A rubber blade, 95 wide and 6 thick, hangs in front of a rail vehicle's wheel to clear the rail. We need the piece that clamps it to the vehicle evenly across its width.

The blade lies on a flat steel face, 210 to 230 above the floor. Two M6 button screws with 10.5 mm heads go in at 220, 50 apart. Sleeves on them, 10 across and 5 long, pass through the rubber and stop the clamping. The rail is at 195, and the blade must stay free to bend below the clamped zone.

The place is dusty but dry, and fitters change blades by hand. 400 a year.

Screw heads alone would reach only 0.25 past the sleeves, so they would hardly grip the rubber and would let its ends curl. A flat strip of 85 x 18 spreads the clamping over most of the blade, and ends 5 short of it on each side, so that rubber and not steel is the outermost edge.

Centred on the screws, the strip covers 211 to 229. It stays within the 20 mm face behind the blade and leaves the lower 15 mm or so of the rubber free to bend.

The sleeves limit the load, so sheet 2 thick is stiff enough. Two 6.6 holes take the screws, and the corners are rounded to 3 for the fitter's hands. I cut it by laser from galvanised sheet, which needs no coating afterward. The laser leaves sharp edges that could cut a hand or the rubber, so the strips are tumbled briefly before use.

The part in FreeCAD (millimetres):

```python
"""Wiper strip. Origin midway between the screws, 220 above the floor, on the face that presses the rubber; y is up, z points away from the blade."""

import FreeCAD as App
import Part
from FreeCAD import Vector

SHEET = 2
CLEAR = {5: 5.5, 6: 6.6, 8: 9, 10: 11, 12: 13.5}  # ISO 273 clearance holes
RAIL_W = 95
CARRIER_T = 20
WIPER_SCREW_X = 25
Z = Vector(0, 0, 1)
BOTH = (-1, 1)


def holes(d, depth, way, points):
    """Round holes that enter at the points and run along way."""
    return [Part.makeCylinder(d / 2, depth, Vector(*p), way) for p in points]


width, height = RAIL_W - 10, CARRIER_T - 2
clamp = Part.makeBox(width, height, SHEET, Vector(-width / 2, -height / 2, 0))
corners = [e for e in clamp.Edges if e.BoundBox.ZLength > SHEET / 2]
clamp = clamp.makeFillet(3, corners)
clamp = clamp.cut(holes(CLEAR[6], SHEET, Z, [(s * WIPER_SCREW_X, 0, 0) for s in BOTH]))

result = clamp
Part.show(result)
```
